This part links a circuit breaker's handle to the two springs that snap its contacts. Places are (toward line end, outward) in mm from its pivot axis, with the part upright.
- Rocks between frame plates 28.8 apart, on 3.9 mm stubs that reach 1.6 in from each plate.
- Leans from 4° back to 24° forward, where it must stop on 5.5 mm spacers centred at (21, 24.5) from the pivot, in the frame.
- The handle sits on its top, 41 out, in a socket 17.2 long.
- A 3 mm spring pin lies across the top. Its middle has a collar, 4.2 in diameter and 2 long.
- The springs hang 7.8 either side of the middle and are 9.5 across. Their hooks are of 1.9 wire, 8.3 across.
- Holds a 4 mm reset pin at (-13.3, 25.5).
- Loads: 120 N by hand, 67.6 from the pivot; the springs together an estimated 390 N.
- 100,000 a year.

The springs fill the middle of the mechanism out to 12.55 mm, and the frame plates stand at 14.4. Only thin sheet fits between, so the fork is a U of 1.5 mm S355 with its legs' inner faces at 12.8. It is pierced and bent in a die, then zinc plated.

The 17 mm long crown carries the handle. Two slots, 9.3 x 2.5 mm, let the spring hooks up to their pin. The pin's collar drops into a 3.8 mm hole between them, which keeps the pin in place without a fastener.

Below the crown the front edge steps back to 6.6 mm from the centre line. That edge meets the spacers at 24°; at the crown's full 8.5 mm it would stop at 20°. The rear edge swells into a lobe round the reset pin.

Pushed against the stop with 120 N, each leg bends where it is 15.1 mm wide: 120 x 34.1 / 2 / 57 = 36 MPa.

The model, in CadQuery:

```python
"""Fork."""

import cadquery as cq

RESET_PIN = (-13.3, 25.5)  # on the fork
FORK_H, FORK_W, FORK_NECK, FORK_T = 41, 17, 6.6, 1.5
PIN_D = 4
SPRING_X = 7.8
FORK_X = 12.8
FRAME_X = 14.4
HOOK_R = 3.2
HOOK_WIRE = 1.9


def arch(x, top, radius):
    """A block with its two upper edges rounded."""
    return (
        cq.Workplane("XY", origin=(0, 0, -FORK_W))
        .box(2 * x, 2 * FORK_H, top + FORK_W, centered=(True, True, False))
        .edges("|Y and >Z")
        .fillet(radius)
    )


half, boss = FORK_W / 2, 4.3
strip = arch(FORK_X + FORK_T, FORK_H, 2 * FORK_T).cut(arch(FORK_X, FORK_H - FORK_T, FORK_T))

side = (
    cq.Workplane("YZ")
    .polyline([
        (boss, 0), (FORK_NECK, 20), (FORK_NECK, FORK_H - 7.5), (half, FORK_H - 4.5), (half, 2 * FORK_H), (-half, 2 * FORK_H),
        (-half, RESET_PIN[1] + 6), (RESET_PIN[0] - 6.5, RESET_PIN[1] + 3.5), (-boss, 0),
    ])
    .threePointArc((0, -boss), (boss, 0))
    .close()
    .extrude(FRAME_X, both=True)
    .edges(cq.selectors.BoxSelector((-1, -FORK_H, 1), (1, -1, FORK_H)))
    .fillet(3.5)
)
pins = (
    cq.Workplane("YZ")
    .pushPoints([(0, 0), RESET_PIN])
    .circle(PIN_D / 2)
    .extrude(FRAME_X, both=True)
)

# the hooks come up through slots to a pin, whose collar lies in the hole
top = cq.Workplane("XY", origin=(0, 0, FORK_H))
slots = (
    top.rarray(2 * SPRING_X, 1, 2, 1)
    .slot2D(2 * HOOK_R + HOOK_WIRE + 1, HOOK_WIRE + 0.6, 90)
    .extrude(-FORK_T)
)
collar = cq.Workplane("XY", origin=(0, 0, FORK_H)).circle(1.9).extrude(-FORK_T)

result = strip.intersect(side).cut(pins).cut(slots).cut(collar)
```
